When a miniature guide carriage is off its rail, something must keep a row of 3 mm balls from dropping out of its raceway, against the balls' own weight of about 1 g and the knocks of handling. Measured from the carriage's centre plane in the plane of the ball line, the balls reach in to 6.4 mm, the raceway's edges are 8.1 mm out and 1.5 mm above and below, and on the rail a slot 1.2 mm high with its floor at 5.5 mm is the only free room. The part is held by two end caps with outer faces 38.3 mm apart, each with a groove 0.55 mm wide and 0.6 mm deep across its face, leading to a 1 mm hole, 2.65 mm deep, at 14.45 mm, and with a nose in the plane of the ball line, whose back faces the centre plane at 6.25 mm; it meets grease and damp air, and 400,000 a year are needed.

Between balls and slot floor there is 0.9 mm. A round wire of 0.6 mm, centred 5.95 mm out, has 0.15 mm on either side, so it touches neither balls nor rail while the carriage runs. Its hooks have 0.35 mm of play toward the balls in their holes, so it is the caps' noses, on whose backs the wire lies, that keep it off the balls. Beside it the openings to the raceway's edges are 2.3 mm, and a 3 mm ball stays in.

Stainless spring steel 301 lets the legs spring apart over the caps and close again without a fastener. The legs' centre lines are 37.7 mm apart, which puts them flush with the caps' outer faces. Each leg runs 8.35 mm outward, pinched in its groove, and ends in a 2.1 mm hook that drops into the hole. All four bends have the same 1.2 mm radius and lie in one plane, so a wire former makes the piece in one run with one tool.

The model, in OpenSCAD:

```openscad
// Retaining wire. y = 0 is the axis of its long straight, 5.95 mm out from the
// carriage's centre plane; z = 0 is the plane of the ball line.

$fn = 96;

BLOCK_L = 26.7;
RAIL_W = 15;
SLOT_DEPTH = 2;
BALL_D = 3;
BALL_Y = 7.9;
CAP_T = 5.8;
WIRE_D = 0.6;
WIRE_BEND_R = 1.2;
WIRE_Y = (BALL_Y - BALL_D / 2 + RAIL_W / 2 - SLOT_DEPTH) / 2;  // midway between the balls and the slot's floor
HOOK_Y = 14.3;
HOOK_L = 2.1;
WIRE_END_X = CAP_T - WIRE_D / 2;

end = BLOCK_L / 2 + WIRE_END_X;
span = HOOK_Y - WIRE_Y;
eps = 0.005;  // overlap of the straights with the bends

// quarter bend about the origin, from +x to +y
module bend() {
    rotate_extrude(angle = 90)
        translate([WIRE_BEND_R, 0])
            circle(d = WIRE_D);
}

// one arm with its two bends and its hook
module arm() {
    translate([end - WIRE_BEND_R, WIRE_BEND_R, 0])
        rotate([0, 0, -90])
            bend();
    translate([end, WIRE_BEND_R - eps, 0])
        rotate([-90, 0, 0])
            cylinder(d = WIRE_D, h = span - 2 * WIRE_BEND_R + 2 * eps);
    translate([end - WIRE_BEND_R, span - WIRE_BEND_R, 0])
        bend();
    translate([end - HOOK_L, span, 0])
        rotate([0, 90, 0])
            cylinder(d = WIRE_D, h = HOOK_L - WIRE_BEND_R + eps);
}

module wire() {
    union() {
        rotate([0, 90, 0])
            cylinder(d = WIRE_D, h = 2 * (end - WIRE_BEND_R + eps), center = true);
        arm();
        mirror([1, 0, 0])
            arm();
    }
}

wire();
```
